A safety valve on an air tank needs the fixed face that its rubber disc seals against. The valve has to start opening at about 9.2 bar, where the spring holds the disc down with 21.9 N. At least 18 mm² must stay open for the air.

Take the floor of the valve's chamber as zero. Below it is a 7.0 mm bore in brass, 11.5 mm long; above it the chamber is 9.25 mm across. The disc is 7 mm across and 1.5 mm thick, and when shut its free face lies at 1.5 mm and should be pressed in by 0.2 mm. Round the disc is a skirt, 7 mm inside and 8.9 mm outside, whose rim comes down to 1.2 mm and must touch nothing. The face has to stay put under pressure from below without any sealant. 5,000 are wanted yearly.

The opening pressure fixes the sealing diameter: 21.9 N / 0.92 MPa = 23.8 mm², a circle of 5.5 mm. So the disc must seal on a narrow ring, and I raise a lip whose flat top runs from 5.3 to 5.7 mm across. A broad face would leave it unclear which area the air acts on.

The lip's top is at 1.7 mm, which presses it 0.2 mm into the rubber. It widens to 6.6 mm at its foot for strength and stays inside the skirt.

Such a fine lip is easiest to turn on a separate bush, in brass C360. The shank is 5 mm long and 0.04 mm larger than its bore, with a tapered start, and is pressed in until an 8.5 mm flange meets the floor. The flange is 0.7 mm thick, so the skirt's rim clears it by 0.5 mm. A 5 mm bore gives 19.6 mm².

The part in FreeCAD (millimetres):

```python
"""Safety seat. The chamber's floor is at z = SV_FLOOR, so heights here are 0.5 mm more than those counted from the floor."""

import FreeCAD as App
import Part
from FreeCAD import Vector

BREAK = 0.5  # depth of the mouth's bevel; the shank's tapered start is this much under the bore's diameter, and twice this long
SV_FLOOR = 0.5
SV_INLET, SV_SEAT, SEAL_D, SEAL_LAND, SEAL_ROOT_D = 5, 2.2, 5.5, 0.2, 6.6  # the seat's raised lip
SV_BORE, SEAT_FIT, SEAT_LENGTH, SEAT_FLANGE_D, SEAT_FLANGE_T = 7, 0.04, 5, 8.5, 0.7


def revolved(points):
    """Revolves an outline of (diameter, z) about z."""
    outline = [Vector(d / 2, 0, z) for d, z in points]
    face = Part.Face(Part.makePolygon(outline + outline[:1]))
    return face.revolve(Vector(0, 0, 0), Vector(0, 0, 1), 360)


SEAT_FOOT, SEAT_STEP = SV_FLOOR - SEAT_LENGTH, SV_FLOOR + SEAT_FLANGE_T
SEAT_SHANK = [(SV_BORE - BREAK, SEAT_FOOT), (SV_BORE + SEAT_FIT, SEAT_FOOT + 2 * BREAK), (SV_BORE + SEAT_FIT, SV_FLOOR), (SEAT_FLANGE_D, SV_FLOOR)]
SEAT_LIP = [(SEAT_FLANGE_D, SEAT_STEP), (SEAL_ROOT_D, SEAT_STEP), (SEAL_D + SEAL_LAND, SV_SEAT)]
SEAT_MOUTH = [(SEAL_D - SEAL_LAND, SV_SEAT), (SV_INLET, SV_SEAT - BREAK)]

seat = revolved([(SV_INLET, SEAT_FOOT), *SEAT_SHANK, *SEAT_LIP, *SEAT_MOUTH])

result = seat
Part.show(result)
```
